- Keeps a small toothed belt from running off the open side of its pulley, in a robot's wrist.
- Datum: the pulley's outer end face.
- Pulley: 27.9 across its teeth, bore 10. The belt's back runs at 30.2 diameter.
- Shaft: 10 diameter, fixed in that bore, its end 5.2 below the datum and tapped M3, 6.5 deep.
- A cover's inner face lies 2.8 above the datum and must not be touched.
- The belt slides on from this side, so the part goes on last and comes off for a belt change.
- Turns with the pulley, at up to 4,560 rpm. The belt only brushes it.
- Two pulleys per robot: 600 a year.

With 2.8 mm under the cover and a recess of 5.2 in the pulley's bore, the fastening has to go down into the bore. The part is a thin disc on a short plug, turned from 6061 bar. A belt that only brushes it asks for no more.

The disc is 32 across and 1.2 thick. It stands just above the belt's back and leaves 1.6 to the cover. The plug, 9.96 across and 4.7 long, centres it in the bore. It ends 0.5 short of the shaft, so the screw pulls the disc onto the pulley and leaves no gap for the belt's edge.

One M3 screw in the shaft's end holds it. It goes in with medium thread locker, because the shaft keeps reversing and a screw that backed out by 2 would rub on the cover. The head sits in a counterbore 3.4 deep, below the surface, with 2.5 of metal under it. A single central screw makes a belt change quick.

The model, in FreeCAD:

```python
"""Pulley flange. The datum, the pulley's outer end face, lies at z = 84.2, and the cover is toward +z."""

import FreeCAD as App
import Part
from FreeCAD import Vector

SLIP = 0.04  # a pilot is this much under its H7 bore
CLEARANCE = {3: 3.4, 4: 4.5, 5: 5.5, 6: 6.6, 8: 9, 10: 11, 12: 13.5, 16: 18}
COUNTERBORE = {3: 6.5, 4: 7.8, 5: 10, 6: 11, 8: 14, 10: 17.5, 12: 20, 16: 26}


def section(profile):
    """A half section (diameter, z, chamfer) as a face on the XZ plane."""
    points, nodes = [Vector(p[0] / 2, 0, p[1]) for p in profile], []
    for k, (here, given) in enumerate(zip(points, profile)):
        edge = given[2] if len(given) > 2 else 0
        if edge:
            back, on = (points[k - 1] - here).normalize(), (points[(k + 1) % len(points)] - here).normalize()
            nodes += [here + back * edge, here + on * edge]
        else:
            nodes.append(here)
    return Part.Face(Part.makePolygon(nodes + [nodes[0]]))


PULLEY_FACE = 11
ROD_D = 10
SHIM = (10, 16, 1)
CROSS_TO = 64
CROSS_END = 79
SMALL_PULLEY_FROM, SMALL_PULLEY_HUB, SMALL_PULLEY_FLANGE = CROSS_TO + SHIM[2], 7, (32, 1.2)
SMALL_TRACK = SMALL_PULLEY_FROM + SMALL_PULLEY_HUB + SMALL_PULLEY_FLANGE[1]
SMALL_PULLEY_END = SMALL_TRACK + PULLEY_FACE  # its outer flange is screwed on after the belt
CAP_TOP, CAP_SUNK = SMALL_PULLEY_END + SMALL_PULLEY_FLANGE[1], 3.4
CAP_PROFILE = [(CLEARANCE[3], CROSS_END + 0.5), (ROD_D - SLIP, CROSS_END + 0.5, 0.3), (ROD_D - SLIP, SMALL_PULLEY_END), (SMALL_PULLEY_FLANGE[0], SMALL_PULLEY_END, 0.3), (SMALL_PULLEY_FLANGE[0], CAP_TOP, 0.3),
               (COUNTERBORE[3], CAP_TOP), (COUNTERBORE[3], CAP_TOP - CAP_SUNK), (CLEARANCE[3], CAP_TOP - CAP_SUNK)]

flange = section(CAP_PROFILE).revolve(Vector(0, 0, 0), Vector(0, 0, 1), 360)

result = flange
Part.show(result)
```
